The nose of our quadcopter's floor plate needs protection when it lands or crashes chin first. The craft weighs up to 0.9 kg.

The plate is 2 mm thick. From the middle of its front edge, measuring sideways and then aft, its outline runs through (±6.2, 3.8), (±9.2, 0), (±15.5, 0), (±18.5, 9) and (±16.5, 14.5), with corners rounded 2 mm, the last one 3 mm. The middle of the front edge is notched back to the first pair. Two M3 button screws come up from below at (±13.75, 6.5), with heads 5.7 mm across and 1.65 mm high. Those heads must not scrape.

Stay below the plate's top face, because the camera cage stands there. The ground is 4 mm below its underside when the craft stands level. Our printers can't run rubbery plastics. 600 a year.

A part that is hit every day should give and spring back, so it is TPU. The printers can't run it, so it is moulded, in a shape with no undercut.

It is a shallow tray that follows the nose. The rim is 1.25 mm thick with 0.25 mm of play round the plate, and rises 1.5 mm, which keeps it under the top face. The tray is open at the back. The floor is 1.2 mm thick and is clamped by the two screws already there.

Between their heads a skid, 8 mm fore and aft with tapered sides, goes down to 3.5 mm. It runs into a collar round each head, which goes equally deep. The collars are 6.5 mm inside and 9.5 mm outside at the floor, and taper by 0.1 mm a side to leave the mould.

The heads end at 1.2 + 1.65 = 2.85 mm, so they lie 3.5 - 2.85 = 0.65 mm deep, and flat ground can't reach them at any roll. A skid alone, ending at 3 mm, would land first by only 0.15 mm, and with more than about 1.5° of roll a head would scrape. Once 0.65 mm has worn away, the bumper is due for replacement. In level standing it hangs 4 - 3.5 = 0.5 mm clear of the ground.

CAD program (CadQuery, mm):

```python
"""Chin bumper. z = 0 is the lower plate's underside; the middle of its front edge is at x = 0, y = -105, and aft is +y."""

import cadquery as cq

M3_CLEAR = 3.2
NOSE = [(16.5, -90.5), (18.5, -96), (15.5, -105), (9.2, -105), (6.2, -101.2)]
NOSE_R = 2
CAGE_X, CAGE_T = 11, 5.5
CAGE_SCREW_X = CAGE_X + CAGE_T / 2
CAGE_FOOT_Y = -98.5  # foot screws
BUMPER_WALL, BUMPER_FLOOR, BUMPER_LIP, BUMPER_SEAT = 1.5, 3.5, 1.5, 1.2
COLLAR_D, COLLAR_BORE, COLLAR_DRAFT = 9.5, 6.5, 0.1  # diameters at the floor, and the taper a side
GUARD_PLAY = 0.25

CAGE_FEET = [(CAGE_SCREW_X, CAGE_FOOT_Y), (-CAGE_SCREW_X, CAGE_FOOT_Y)]


def nose(grow, bottom, top):
    """The lower plate's nose, grown by so much."""
    half = [(16.5, -80)] + NOSE
    corners = [cq.Vector(-x, y, bottom) for x, y in half] + [cq.Vector(x, y, bottom) for x, y in reversed(half)]
    wire = cq.Wire.makePolygon(corners, close=True).fillet(NOSE_R)
    return (
        cq.Workplane("XY", origin=(0, 0, bottom))
        .add(wire)
        .toPending()
        .offset2D(grow)
        .extrude(top - bottom)
    )


def at_feet(solid):
    """Copies of a solid at the foot screws, standing on the bumper's underside."""
    return (
        cq.Workplane("XY", origin=(0, 0, -BUMPER_FLOOR))
        .pushPoints(CAGE_FEET)
        .eachpoint(lambda loc: solid.moved(loc), True)
    )


# ends behind the plate's ears
aft = cq.Workplane("XY", origin=(0, NOSE[0][1] - 1, 0)).box(60, 30, 20, centered=(True, False, True))
piece = (
    nose(BUMPER_WALL, -BUMPER_SEAT, BUMPER_LIP)
    .cut(nose(GUARD_PLAY, 0, BUMPER_LIP))
    .cut(aft)
)

# skid between the screw heads, running into their collars
drop = BUMPER_FLOOR - BUMPER_SEAT
skid = (
    cq.Workplane("XY", origin=(0, -96.5, 0))
    .placeSketch(cq.Sketch().rect(22, 8).vertices().fillet(1))
    .extrude(drop, taper=10)
    .mirror("XY")
    .translate((0, 0, -BUMPER_SEAT))
)

# collars that shelter the heads
collar = cq.Solid.makeCone(COLLAR_D / 2 - COLLAR_DRAFT, COLLAR_D / 2, drop)
bore = cq.Solid.makeCone(COLLAR_BORE / 2 + COLLAR_DRAFT, COLLAR_BORE / 2, drop)
screw = cq.Solid.makeCylinder(M3_CLEAR / 2, BUMPER_FLOOR + BUMPER_LIP)

result = (
    piece.union(skid)
    .union(at_feet(collar))
    .cut(at_feet(bore))
    .cut(at_feet(screw))
)
```
